- The backbone of a hand clamp, 300,000 a year: one jaw is screwed to it, and a body with the other jaw slides along it.
- Datum: the middle of its length, on its axis.
- Gripping plates: 50 HRC steel, slots 15.15 × 5.6 mm with R1.5 corners; they bite the two narrow edges.
- Guides in the body: 15.4 × 5.4 mm slots. In the rear one, two tongues 7 mm wide stand 4 mm apart across the thickness.
- Fixed jaw: 15.2 × 5.2 mm slot, M5 cross screw 140 mm from the datum; it must also fit the other end.
- Stops: a 3 mm solid rivet 118 mm each way, for a grip of 3.6 mm.
- It is threaded through the slots and a coil spring, 16.6 mm inside, at assembly.
- Bending: 31 N·m with 600 N of tension.
- At most 360 mm long; sawdust, damp glue.

The plates need an exact height and a hard, even edge. I start from bright-drawn, round-edged C45 flat, 15 × 5 mm, with its height held to h9 (+0 / −0.043), and leave the edges as drawn. Every bit of extra play would cost the plates some stroke.

A 0.7 mm deep channel in each face leaves the 3.6 mm web that the rivets grip, and makes way for the guide's tongues. It is milled, as the flat has none. The material it removes lies near the axis, where it adds little to bending strength. Even if the whole load reached the 5.5 mm screw hole, the weakest section, it would give about 210 MPa.

The bar is sawn to 320 mm, which puts the middle of each screw hole 20 mm from the end. All holes sit in the web, away from the gripped edges. The ends have 2 mm corners to lead it through the slots and the spring.

It is hardened to 45 HRC, so that the plates stay harder, tempered straight between plates and blackened.

CAD program (FreeCAD, mm):

```python
"""Bar."""

import FreeCAD as App
import Part
from FreeCAD import Vector

BAR_L, BAR_H, BAR_T, BAR_R, BAR_END_R = 320, 15, 5, 1.5, 2  # the round corners lead it through slots and spring
CHANNEL_DEPTH, CHANNEL_W, CHANNEL_R = 0.7, 10, 2
JAW_HOLE_D, JAW_HOLE_PITCH = 5.5, 280  # clearance for M5; the rear hole takes the end jaw for spreading
STOP_HOLE_D = 3.1
STOP_PITCH = 236


def rounded_box(length, width, height, axis, radius):
    """Centred box with its edges along the axis rounded."""
    box = Part.makeBox(length, width, height, Vector(-length / 2, -width / 2, -height / 2))
    edges = [e for e in box.Edges if abs(e.tangentAt(e.FirstParameter).dot(axis)) > 0.99]
    return box.makeFillet(radius, edges)


bar = rounded_box(BAR_L + 2, BAR_H, BAR_T, Vector(1, 0, 0), BAR_R)

channel = rounded_box(BAR_L + 4, CHANNEL_W, BAR_T, Vector(1, 0, 0), CHANNEL_R)
for way in (-1, 1):
    bar = bar.cut(channel.translated(Vector(0, 0, way * (BAR_T - CHANNEL_DEPTH))))

outline = rounded_box(BAR_L, BAR_H + 0.2, 2 * BAR_T, Vector(0, 0, 1), BAR_END_R)
bar = bar.common(outline)

for diameter, pitch in ((JAW_HOLE_D, JAW_HOLE_PITCH), (STOP_HOLE_D, STOP_PITCH)):
    for way in (-1, 1):
        bar = bar.cut(Part.makeCylinder(diameter / 2, 2 * BAR_T, Vector(way * pitch / 2, 0, -BAR_T)))

result = bar.removeSplitter()
Part.show(result)
```
